Rain and dust must stay out, to IP65, where each of two side plates meets the hull of a small outdoor robot; that makes 100 seals a year. The hull's end face has half-round ends of 34 mm radius about centres 148 mm apart and a 2.5 mm wall, and over the middle 144.4 mm it stops 31.5 mm above the centre line, under the lid. From the middle of that line, M2.5 screws pass at x 0, ±34, ±74, z ±28.5, and x ±94.2, z ±20.2, and 2.5 mm dowels at x ±105; the plate leaves a gap of 0.8 mm over the rim, and its raised field stands 0.4 mm inside the seal's edge.

The gap is fixed at 0.8 mm, so the thickness sets the squeeze: 1 mm sheet gives 20%. I choose EPDM because it stands weather and water. At 100 a year I cut it by laser and save a punching tool.

The band is 2.5 mm wide, like the hull's wall. That is too narrow to hold a screw hole, so it widens into eyes of 3.2 mm radius round each screw and dowel. With 2.9 mm holes, at least 1.55 mm of rubber remains all round, and the seal runs unbroken past the screws on both sides.

The outline is the same fore and aft, so it goes in either way round, on both sides of the robot. Its top edge is cut back to the lid's seat, where a full outline would have no hull behind it to press on.

CAD program (CadQuery, mm):

```python
"""Side gasket, drawn flat: Y points up on the robot, where the brief has z, and Z is the thickness."""

import math
import cadquery as cq

RIGHT = -1
CLEAR = {2: 2.4, 2.5: 2.9, 3: 3.4, 4: 4.5}  # ISO 273 clearance holes


def polar(radius, angle):
    return radius * math.cos(math.radians(angle)), radius * math.sin(math.radians(angle))


WHEELBASE = 148
AXLE_X = WHEELBASE / 2
HULL_R = 34
WALL = 2.5
GASKET = 1
CEILING = 29
SCREW_R = 28.5
SCREW_PITCH = 34
BOSS_R = 3.2
SIDE_SCREWS = [(x, up * SCREW_R) for x in (-SCREW_PITCH, 0, SCREW_PITCH) for up in (-1, 1)]
SIDE_SCREWS += [(end * (AXLE_X + polar(SCREW_R, a)[0]), polar(SCREW_R, a)[1]) for end in (-1, 1) for a in (-90, -45, 45, 90)]
DOWEL_X = 105
DOWELS = [(-DOWEL_X, 0), (DOWEL_X, 0)]
LID_L = 144
LID_T = 2.5
LID_PLAY = 0.2
REBATE_L = LID_L + 2 * LID_PLAY


def side_outline(radius):
    return cq.Workplane("XY").slot2D(WHEELBASE + 2 * radius, 2 * radius).extrude(GASKET)


def gasket_opening(side=RIGHT, play=0):
    """The inner edge of a side gasket, an even band with eyes round screws and dowels."""
    ceiling = (
        cq.Workplane("XY")
        .center(0, -side * HULL_R)
        .rect(WHEELBASE, 2 * (HULL_R - CEILING + play))
        .extrude(GASKET)
    )
    eyes = cq.Workplane("XY").pushPoints(SIDE_SCREWS + DOWELS).circle(BOSS_R + play).extrude(GASKET)
    return side_outline(HULL_R - WALL - play).cut(ceiling).cut(eyes).edges("|Z").fillet(1)


rebate = cq.Workplane("XY").center(0, HULL_R).rect(REBATE_L, 2 * LID_T).extrude(GASKET)
holes = cq.Workplane("XY").pushPoints(SIDE_SCREWS + DOWELS).circle(CLEAR[2.5] / 2).extrude(GASKET)

result = side_outline(HULL_R).cut(gasket_opening()).cut(rebate).cut(holes)
```
